The cross beam of our bench robot is open at the front, where its rails and belt run. Something has to close that view and keep clippings out while the carriage passes behind it. One per machine, 200 a year.

x is measured from the machine's middle, y rearward from the base front, z up from the bench. Two columns, x = ±358 to ±378, have their front faces at y = 335, each with M3 threads at x = ±373, z = 458 and 492. Nothing between them can hold the part.

The carriage runs behind, with its face at y = 336. It reaches forward over and under you to the head: keep between z = 439 and 517. The head's rear face passes in front at y = 325.5, so screws must not stand out far. No working load, only a light touch when it is wiped.

There are 10.5 mm between carriage and head, and 746 mm between the screws at the two ends. I extrude the strip in 6063, saw it to 756 mm, flush with the columns' outer faces, and counterbore it on the mill.

It lies against the columns, 1 mm in front of the carriage, and is 76 mm high, from z = 440 to 516. The back is flat. The front is a shallow arc, 2.5 mm thick at the edges and 6 mm in the middle, which leaves 3.5 mm to the head. The arc makes it about nine times as stiff as a flat 2.5 mm strip.

A top edge at z = 509 would leave a slot of 8 mm below the carriage's upper arm, and clippings could fly in there. At z = 516 it leaves 1 mm to the arm, as at the bottom.

That closes the view from straight ahead, but does not yet keep clippings out. The beam's front edges lie at y = 345, so behind the strip a gap of 10 mm stays open above and below, wherever the carriage is not. The carriage needs it to pass. A brush must therefore go on the beam along each gap, with bristles that reach the strip and give way to the carriage. The model has no brushes yet.

The screw heads sit in counterbores with 3 mm of metal under them, just below the curved face. Even so, 10 N in the middle bends the strip 0.35 to 1.4 mm, depending on how firmly its ends are held, and the gap behind it is 1 mm. Wiping with a firm hand can make it touch the carriage, so it should be wiped with the head parked.

CAD program (CadQuery, mm):

```python
"""Front strip."""

import cadquery as cq


def pm(half, middle=0):
    """Two places, one to each side of a middle."""
    return (middle - half, middle + half)


CLEARANCE = {2.5: 2.9, 3: 3.4, 4: 4.5, 5: 5.5, 6: 6.6, 8: 9}
COUNTERBORE = {3: 6.2, 4: 7.6, 5: 9.5, 6: 11}
BASE_HALF = 358
COLUMN_W = 20
COLUMN_Y = (335, 415)
FRONT_STRIP_Z, FRONT_STRIP_EDGE, FRONT_STRIP_CROWN, FRONT_SCREW_X, FRONT_SCREWS_Z, FRONT_SCREW_GRIP = (440, 516), 2.5, 6, 373, (458, 492), 3


def make_front_strip():
    back, (low, high) = COLUMN_Y[0], FRONT_STRIP_Z
    strip = (
        cq.Workplane("YZ")
        .moveTo(back - FRONT_STRIP_EDGE, low)
        .lineTo(back, low)
        .lineTo(back, high)
        .lineTo(back - FRONT_STRIP_EDGE, high)
        .threePointArc((back - FRONT_STRIP_CROWN, (low + high) / 2), (back - FRONT_STRIP_EDGE, low))
        .close()
        .extrude(BASE_HALF + COLUMN_W, both=True)
    )
    return (
        strip.copyWorkplane(cq.Workplane("XZ", origin=(0, back - FRONT_STRIP_CROWN, 0)))
        .pushPoints([(x, z) for x in pm(FRONT_SCREW_X) for z in FRONT_SCREWS_Z])
        .cboreHole(CLEARANCE[3], COUNTERBORE[3], FRONT_STRIP_CROWN - FRONT_SCREW_GRIP)
    )


result = make_front_strip()
```
